A robot's wrist swings in a fork. On one side its pivot must also house a fast drive shaft that runs along the same axis. 100 a year.

Datum: the wrist's middle plane, z outward.
- Wrist: face at z 37, 33 mm pilot bore, eight M4 on a 41 circle.
- Fork: a ball bearing 50 × 65 × 7 from z 43 to 50, then a 0.5 mm preload shim on its outer side; a narrow seal on 50 mm, z 38.5 to 42.5.
- Shaft: two bearings 10 × 22 × 6, starting at z 26.5 and 41, with a 13.5 mm spacer sleeve between; a 12 × 22 × 7 seal outside them; up to 7,300 rpm.
- A belt runs from z 56.5 outward, crossing the pivot's face.

Oil inside, dry outside. Radial load on the fork's bearing peaks at 1.6 kN. The pivot goes in from outside.

Inner bearings and pilot must share one axis, or the shaft's gear sits off its mate in the wrist. The outer bearing must share it too, or the shaft's pulley shifts and the belt's tension changes as the wrist swings. So they are all turned on one piece and ground together. 42CrMo4 takes the hardened track that the fork's seal runs on.

Outside, the steps grow outward: 32.96 for the pilot, 50 for seal and bearing, and a 54 mm collar that presses on the shim. A cone, 1.75 mm deep and 3.5 long, opens the seal's lip as the pivot enters.

Inside, both ends are bored 21.99 for a light press on the small bearings. A 19 mm bore between them leaves a 1.5 mm shoulder for each and clears the spacer. The outer bore runs on to the face at z 54 and takes the seal.

The eight screw heads are 4 mm high and would foul the belt. Recesses 3 mm deep bring their tops to z 55, 1.5 mm below it.

The part in CadQuery (millimetres):

```python
"""Belt pivot."""

import cadquery as cq

SLIP = 0.04
LIGHT_PRESS = 0.01
SHIM = 0.5  # chosen at assembly, from 0.2 to 0.8
CLEAR = {3: 3.4, 4: 4.5, 5: 5.5, 6: 6.6, 8: 9, 10: 11, 12: 13.5, 16: 18}
SEAL_LEADS = {40: 1.5, 50: 1.75, 115: 2.75}  # DIN 3760: what the cone that opens a lip takes off the shaft's radius; it is twice as long

PRONG_INSIDE = 38
PRONG_FLOOR = 50
J5_BEARING, J5_SEAL = (50, 65, 7), (50, 58, 4)
WRIST_HALF = PRONG_INSIDE - 1
BELT_PILOT = 33
PIVOT_FACE = PRONG_FLOOR + 4
PIVOT_RECESS = 3
PIVOT_SCREWS = (41, 8)  # bolt circle, count
SMALL_BEARING = (10, 22, 6)
MITRE_BACK = 26
CROSS_SEATS = (MITRE_BACK + SHIM, 41)
EDGE = 0.3

pilot = (BELT_PILOT - SLIP) / 2
journal = J5_BEARING[0] / 2
flange = 54 / 2
seat = (SMALL_BEARING[1] - LIGHT_PRESS) / 2
bore = 19 / 2
lead = SEAL_LEADS[J5_SEAL[0]]

bottom, upper_seat = CROSS_SEATS
lower_seat = bottom + SMALL_BEARING[2]
shoulder = PRONG_FLOOR + SHIM

# Half section (r, z): up the outside, then down the bore
section = [
    (pilot - EDGE, bottom),
    (pilot, bottom + EDGE),
    (pilot, WRIST_HALF),
    (journal - lead, WRIST_HALF),
    (journal, WRIST_HALF + 2 * lead),
    (journal, shoulder),
    (flange - EDGE, shoulder),
    (flange, shoulder + EDGE),
    (flange, PIVOT_FACE - EDGE),
    (flange - EDGE, PIVOT_FACE),
    (seat + EDGE, PIVOT_FACE),
    (seat, PIVOT_FACE - EDGE),
    (seat, upper_seat),
    (bore + EDGE, upper_seat),
    (bore, upper_seat - EDGE),
    (bore, lower_seat + EDGE),
    (bore + EDGE, lower_seat),
    (seat, lower_seat),
    (seat, bottom + EDGE),
    (seat + EDGE, bottom),
]

pivot = cq.Workplane("XZ").polyline(section).close().revolve(360, (0, 0, 0), (0, 1, 0))

# Screws and their recesses
circle, count = PIVOT_SCREWS
result = (
    pivot.faces(">Z")
    .workplane(origin=(0, 0, PIVOT_FACE))
    .polarArray(circle / 2, 180 / count, 360, count)
    .cboreHole(CLEAR[4], 7.5, PIVOT_RECESS)
)
```
